- Drives the rod of a gripper, with air at up to 8 bar on either side, from 5 to 60 °C.
- Bore: 32 mm, hard anodised. Between the end plates are 23.5 mm; the stroke is 5.57 mm, with 0.05 mm spare at each end.
- Heights from the landing face, piston down: the bore is relieved for air ports up to 6.5 mm and from 14.7 to 21 mm. The seal must stay between these throughout the stroke.
- Upper end: a circlip's lugs reach in to radius 11.4, 22 mm up.
- Rod: 7.95 mm stem with an 11.9 mm shoulder on the piston's top. From below come an M5 screw, head 8.5 × 5 mm, and a 15 × 1.2 mm washer.
- Outside switches sense a split magnet ring, 31 × 26 × 2.5 mm, carried here.
- O-rings, bore × cord: 28.5 × 2 mm against the cylinder's bore, 8 × 1.5 mm round the rod's stem.
- Yearly number: 3,000.

The end plates and stroke fix the length: 23.5 − 5.57 − 0.1 = 17.8 mm. Acetal slides on the anodised bore without a guide ring. It is turned from rod, so no parting line crosses the seal's groove. At 31.7 mm it keeps play at 60 °C, where it outgrows an aluminium bore by about 0.11 mm.

A 20 mm boss at each end does the landing. It leaves an open ring for air and passes inside the circlip's lugs. The lower boss lands with 553 N on about 92 mm², or 6 MPa.

The seal's groove starts 6.4 mm up, which keeps the ring on full bore at both ends of the stroke. The magnet's groove lies above it.

A recess 15.5 mm wide and 7 mm deep sinks the washer and screw head. A small O-ring groove round the stem opens into it, 11 mm wide at the mouth, so only a wide washer can both close the groove and bear on the acetal.

CAD program (build123d, mm):

```python
"""Piston. Origin: middle of the face that lands on the lower end plate."""

from build123d import *

STROKE = 3.9  # of each jaw
EDGE = 0.3  # broken edges
LEAD = 0.4
BORE_D = 32  # honed
CLIP_Z = (1.8, 29.2)  # circlips under the lower and the upper end plate, from the gripper's base
CLIP_T = 1.2
ROD_ARM, JAW_ARM = 8, 5.6
LIFT = STROKE * ROD_ARM / JAW_ARM  # the piston's travel for one stroke of the jaws
OVERTRAVEL = 0.05  # of the piston at each end, for the play in the levers between rod and jaws
END_PLAY = 0.2  # lets the circlip always enter its groove
CARRIER_Z = CLIP_Z[1] + CLIP_T + END_PLAY
PISTON_GROOVE = (28.5, 2.65)
STEM_GROOVE = (10.4, 2)
PLUG_Z = CLIP_Z[0] + CLIP_T
PLUG_H = 4.1
FLOOR_Z = PLUG_Z + PLUG_H  # of the air chamber
PISTON_Z = FLOOR_Z + OVERTRAVEL
PISTON_H = CARRIER_Z - OVERTRAVEL - LIFT - PISTON_Z
PISTON_D = BORE_D - 0.3  # acetal outgrows the bore by 0.11 at 60 C
BOSS_D, BOSS_H, SKIRT_H = 20, 5.2, 8.7
PISTON_SEAL_Z, MAGNET_Z = 6.4, 10.1  # the seal stays between the ports' reliefs
MAGNET_ID = 26
MAGNET_H = 2.5
MAGNET_GROOVE = (MAGNET_ID, MAGNET_H + 0.15)
RECESS_D, RECESS_L = 15.5, 7  # takes the screw's head
STEM_BORE = 8


def section(points, plane=Plane.XZ):
    """A closed outline; on the usual plane its points are (radius, z)."""
    with BuildSketch(plane) as sketch:
        with BuildLine():
            Polyline(*points, close=True)
        make_face()
    return sketch.sketch


def groove(size, z, open_d):
    """Section of a ring groove (diameter, width) from z upward that opens to the diameter open_d."""
    d, width = size
    return section([(d / 2, z), (open_d / 2, z), (open_d / 2, z + width), (d / 2, z + width)])


PISTON_UNDER = [(BOSS_D / 2 - EDGE, 0), (BOSS_D / 2, EDGE), (BOSS_D / 2, BOSS_H), (PISTON_D / 2 - EDGE, BOSS_H), (PISTON_D / 2, BOSS_H + EDGE)]
PISTON_OVER = [(PISTON_D / 2, BOSS_H + SKIRT_H - LEAD), (PISTON_D / 2 - LEAD, BOSS_H + SKIRT_H), (BOSS_D / 2, BOSS_H + SKIRT_H),
               (BOSS_D / 2, PISTON_H - EDGE), (BOSS_D / 2 - EDGE, PISTON_H)]
PISTON_BORE = [(RECESS_D / 2 + EDGE, 0), (RECESS_D / 2, EDGE), (RECESS_D / 2, RECESS_L), (STEM_GROOVE[0] / 2 + EDGE, RECESS_L),
               (STEM_GROOVE[0] / 2, RECESS_L + EDGE), (STEM_GROOVE[0] / 2, RECESS_L + STEM_GROOVE[1]), (STEM_BORE / 2, RECESS_L + STEM_GROOVE[1])]

mouth = [(STEM_BORE / 2 + LEAD, PISTON_H), (STEM_BORE / 2, PISTON_H - LEAD)]
with BuildPart() as piston:
    revolve(section(PISTON_UNDER + PISTON_OVER + mouth + PISTON_BORE[::-1]), Axis.Z)
    revolve(groove(PISTON_GROOVE, PISTON_SEAL_Z, BORE_D), Axis.Z, mode=Mode.SUBTRACT)
    revolve(groove(MAGNET_GROOVE, MAGNET_Z, BORE_D), Axis.Z, mode=Mode.SUBTRACT)

result = piston.part
```
